- Closes the service opening at the elbow of a robot's hollow link arm, and lets the cable conduit out.
- Datum: the elbow's axis, square to the arm's flat machined rim.
- Rim: 222 mm opening, 260 mm outside, in ductile iron.
- Conduit: 44 mm, in a rubber grommet that needs a 64 mm hole in sheet about 3 mm thick. The hole's centre lies 40 mm from the axis, away from the shoulder.
- Comes off whenever the elbow's screws behind it are checked.
- Load: the conduit's tug, and knocks from careless handling.
- Dust and splashes; no pressure, and no seal needed.
- 1,000 a year.

A flat rim needs only a flat disc. It is laser-cut from 3.04 mm S235, which suits the grommet's groove and takes a knock without denting as thin aluminium would. No bend or pressing is needed, so there is no tool to pay for.

The disc is 258 mm across, 1 mm inside the rim all round, so its edge does not catch. The rim's land is 19 mm wide; six M6 screws on a 241 mm circle sit in the middle of it. Their 6.6 mm holes keep 5 mm of metal to the disc's edge.

The 64 mm grommet hole is offset by 40 mm. Its far edge is then 72 mm from the axis, well within the opening's 111 mm radius, so the conduit passes without touching the rim. Tumbling takes the burr off the edges that hands and rubber touch, and paint keeps rust away.

The model, in CadQuery:

```python
"""Elbow cover."""

import math
import cadquery as cq

CLEARANCE = {3: 3.2, 4: 4.5, 5: 5.5, 6: 6.6, 8: 9, 10: 11, 12: 13.5, 16: 17.5, 20: 22, 24: 26}
COVER_D = 258
COVER_CIRCLE = 241
COVER_T = 3.04


def polar(radius, degrees):
    return radius * math.cos(math.radians(degrees)), radius * math.sin(math.radians(degrees))


def spaced(count, first=0):
    return [first + 360 * k / count for k in range(count)]


def ring(circle, angles):
    return [polar(circle / 2, a) for a in angles]


COVER_HOLES = ring(COVER_CIRCLE, spaced(6, 30))
GROMMET_AT = (40, 0)
GROMMET_HOLE = 64

cover = (
    cq.Workplane("XY")
    .circle(COVER_D / 2)
    .pushPoints([GROMMET_AT])
    .circle(GROMMET_HOLE / 2)
    .pushPoints(COVER_HOLES)
    .circle(CLEARANCE[6] / 2)
    .extrude(COVER_T)
)

result = cover
```
